This is the core of a twin gearbox for a small indoor robot; from the drive axis, x forward, y up and z outward both ways from the middle plane, it holds a 3 mm cross shaft fast at x = 13.5, y = 0, and on each side the inner half of a motor on the axis z = 8.4 (can 20.1 mm with flats 15.1 mm apart, 6.1 mm boss, front face at x = 30.1). It seats flanged bushes, 3.7 mm outside and 2.2 mm long, under flanges at z = 6.8 for the drive shaft and at z = 6 for two spare shafts at (-10.6, 8.3) and (-13.2, 2.8), and stops the drive shaft's end at z = 1. Gears start at z = 3.8 on the cross shaft (20.6 mm across) and 7.2 on the drive axis (21.7 mm across), outer housings meet it at z = 8.4 with spigots 4.3 mm across and 1.2 mm long at (26.4, ±7.8), 2.2 mm tapping screws pass through these and enter from each side at (-9.0, -10.0), the drive bush takes up to 40 N and the shaft end a 30 N push, and 2,000 are needed a year.

Both gear trains and both motors are located from this one piece, so the cross shaft and the inner bushes share one moulding's accuracy. It is ABS, parted in its plane of symmetry, and everything on it draws along the shafts.

A 2 mm wall stands in the middle, with the gear space open at top, bottom and back. Bosses rise from it to the bush seats, which are 3.64 mm for 3.7 mm bushes. Behind each drive bush the bore ends on the wall, so the shaft stands on a solid floor when its wheel is pushed on.

The cross shaft is pressed into a 2.96 mm hole that runs through both bosses. Splitting the housing on the motors' axes leaves open half pockets here, without undercuts.

Two holes in front take the outer housings' spigots and long screws. A rear post has 1.7 mm pilots for a tapping screw from each side.

The model, in FreeCAD:

```python
"""Case middle."""

import math
import FreeCAD as App
import Part
from FreeCAD import Vector

DRAFT, BORE_DRAFT = 1, 0.55  # on mouldings
LEAD_IN = 0.3
SHAFT_D, SHAFT_SPAN = 3, 102
MODULE = 0.5
SMALL_TEETH = 12
BIG_TEETH = 42
CENTRES = MODULE * (BIG_TEETH + SMALL_TEETH) / 2
GEAR_GAP = 0.05  # at each end of a gear
CROWN_AT = 3.8
OUTPUT_L = 50
OUTPUT_AT = SHAFT_SPAN / 2 - OUTPUT_L
SHAFT_STOP = OUTPUT_AT - GEAR_GAP  # the floor in the middle wall on which an output shaft stands
CROWN_SHAFT_GRIP = 2.96
CASE_H = 23.4
CASE_WALL = 1.5
CASE_SPLIT = 8.4
MIDDLE_WALL = 1
BULKHEAD_X, BLOCK_X, BLOCK_Y, POCKET_END = 30, 23, 4.4, 41
SPARE_ANGLES = (38, 12)  # the 58 to 1 build has its output shaft in one of these two places, with the final gear on the first stepped gear
POST_ANGLE, POST_D = -48, 4.4  # the rear screws' post clears a final gear in any of its three places
*SPARE_SHAFTS, SPARE_WEB, POST_AT = [(-CENTRES * math.cos(math.radians(a)), CENTRES * math.sin(math.radians(a))) for a in (*SPARE_ANGLES, sum(SPARE_ANGLES) / 2, POST_ANGLE)]
BLOCK_SCREW_X, BLOCK_SCREW_Y = 26.4, 7.8
CASE_SCREWS = [(BLOCK_SCREW_X, BLOCK_SCREW_Y), (BLOCK_SCREW_X, -BLOCK_SCREW_Y)]
SCREW_PILOT = 1.7
SPIGOT_D = 4.3
SPIGOT_L = 1.2
SPACER_FROM = 6
BEARING_D, WEB_D, INNER_BEARING = 5.6, 4.4, 6.8
CROWN_BOSS = CROWN_AT - GEAR_GAP
EYELET_HOLE = 3.64
EYELET_SEAT = 2.4
MOTOR_D = 20.1
MOTOR_FLATS = 15.1
MOTOR_BOSS = 6.1
MOTOR_X = BULKHEAD_X + 0.1
MOTOR_PLAY = 0.1
POCKET_FLAT = CASE_SPLIT + MOTOR_FLATS / 2 + MOTOR_PLAY
CLIP_END = 59


def slope(height, angle=DRAFT):
    return height * math.tan(math.radians(angle))


def outline(corners, z, inset=0):
    """A closed wire at z through anticlockwise (x, y, radius) corners, moved inward by inset."""
    points = [Vector(x, y, z) for x, y, _ in corners]
    up = Vector(0, 0, 1)
    starts, ends, arcs = [], [], []
    for i, (_, _, radius) in enumerate(corners):
        before = (points[i] - points[i - 1]).normalize()
        after = (points[(i + 1) % len(points)] - points[i]).normalize()
        n1, n2 = up.cross(before), up.cross(after)
        corner = points[i] + (n1 + n2) * (inset / (1 + n1.dot(n2)))
        if not radius:
            starts.append(corner)
            ends.append(corner)
            arcs.append(None)
            continue
        r = radius - inset if before.cross(after).z > 0 else radius + inset
        half = before.getAngle(after) / 2
        start = corner - before * (r * math.tan(half))
        end = corner + after * (r * math.tan(half))
        middle_point = corner + (after - before).normalize() * (r / math.cos(half) - r)
        starts.append(start)
        ends.append(end)
        arcs.append(Part.Arc(start, middle_point, end).toShape())
    edges = []
    for i, arc in enumerate(arcs):
        if arc:
            edges.append(arc)
        edges.append(Part.LineSegment(ends[i], starts[(i + 1) % len(starts)]).toShape())
    return Part.Wire(edges)


def tapered(corners, start, end):
    """A moulded block that narrows with its draft from start to end."""
    return Part.makeLoft([outline(corners, start), outline(corners, end, slope(abs(end - start)))], True, True)


def post(place, d, z0, z1, draft=DRAFT):
    """A round boss or core that is d across at z1 and widens with its draft toward z0."""
    foot = d / 2 + slope(abs(z1 - z0), draft)
    return Part.makeCone(foot, d / 2, abs(z1 - z0), Vector(*place, z0), Vector(0, 0, z1 - z0))


def case_outline(z, front):
    """The case seen along its shafts, as it leaves the joint between its pieces."""
    grown = slope(CASE_SPLIT - z)
    top, heel, tail, foot = CASE_H / 2 + grown, SPARE_SHAFTS[0][0] - 2.9 - grown, SPARE_SHAFTS[1][0] - 4.3 - grown, POST_AT[0] - 1.8 - grown
    return [(front, top, 0), (heel, top, 3.2), (tail, SPARE_SHAFTS[1][1], 3.2), (foot, -top, 3.2), (front, -top, 0)]


def gear_room(start, end):
    """The gears' chamber, open at top, bottom and back; it narrows from the joint at start to the wall at end."""
    far, wide, wall = -30, CASE_H, BULKHEAD_X - CASE_WALL
    corners = [(far, -wide, 0), (BLOCK_X, -wide, 0), (BLOCK_X, -BLOCK_Y, 3.4), (wall, -BLOCK_Y, 0),
               (wall, BLOCK_Y, 0), (BLOCK_X, BLOCK_Y, 3.4), (BLOCK_X, wide, 0), (far, wide, 0)]
    return tapered(corners, start, end)


def motor_sleeve(radius, points):
    """A round along the motor's axis, trimmed to an outline of (x, z) points."""
    wire = Part.makePolygon([Vector(x, -CASE_H, z) for x, z in points + points[:1]])
    sleeve = Part.Face(wire).extrude(Vector(0, 2 * CASE_H, 0))
    return sleeve.common(Part.makeCylinder(radius, 2 * CLIP_END, Vector(BULKHEAD_X - CLIP_END, 0, CASE_SPLIT), Vector(1, 0, 0)))


def motor_pocket():
    """The motor's can and its boss, which centres it."""
    inner, far = 2 * CASE_SPLIT - POCKET_FLAT, CLIP_END + 5
    can = motor_sleeve(MOTOR_D / 2 + MOTOR_PLAY, [(BULKHEAD_X, CASE_SPLIT), (MOTOR_X, inner), (far, inner), (far, POCKET_FLAT), (MOTOR_X, POCKET_FLAT)])
    boss = Part.makeCylinder(MOTOR_BOSS / 2 + 0.02, 4 * CASE_WALL, Vector(BULKHEAD_X - 2 * CASE_WALL, 0, CASE_SPLIT), Vector(1, 0, 0))
    return can.fuse(boss)


room, pocket = gear_room(CASE_SPLIT, MIDDLE_WALL), motor_pocket()
bosses = [post(POST_AT, POST_D, 0, CASE_SPLIT),
          *[post(place, BEARING_D + 0.4, 0, SPACER_FROM) for place in SPARE_SHAFTS],
          post(SPARE_WEB, WEB_D, 0, SPACER_FROM),
          post((0, 0), BEARING_D + 0.1, 0, INNER_BEARING),
          post((CENTRES, 0), BEARING_D + 0.4, 0, CROWN_BOSS)]
cores = [*[post(place, SHAFT_D + 0.3, INNER_BEARING, SHAFT_STOP) for place in [(0, 0), *SPARE_SHAFTS]],
         *[post(place, SPIGOT_D - 0.7, CASE_SPLIT, 0) for place in CASE_SCREWS],
         post(POST_AT, SCREW_PILOT, CASE_SPLIT, 0, BORE_DRAFT)]

middle = tapered(case_outline(0, POCKET_END), 0, CASE_SPLIT)
middle = middle.cut(room).cut(pocket)
middle = middle.multiFuse(bosses).removeSplitter()
for core in cores:
    middle = middle.cut(core)
for x, y, z in [(0, 0, INNER_BEARING), *[(x, y, SPACER_FROM) for x, y in SPARE_SHAFTS]]:
    middle = middle.cut(Part.makeCylinder(EYELET_HOLE / 2, EYELET_SEAT, Vector(x, y, z - EYELET_SEAT)))
middle = middle.cut(Part.makeCylinder(CROWN_SHAFT_GRIP / 2, CROWN_BOSS, Vector(CENTRES, 0, 0)))
middle = middle.cut(Part.makeCone(CROWN_SHAFT_GRIP / 2, CROWN_SHAFT_GRIP / 2 + LEAD_IN, LEAD_IN, Vector(CENTRES, 0, CROWN_BOSS - LEAD_IN)))
for x, y in CASE_SCREWS:
    middle = middle.cut(Part.makeCylinder(SPIGOT_D / 2 + 0.05, SPIGOT_L + 0.1, Vector(x, y, CASE_SPLIT - SPIGOT_L - 0.1)))
middle = middle.fuse(middle.mirror(Vector(0, 0, 0), Vector(0, 0, 1))).removeSplitter()

result = middle
Part.show(result)
```
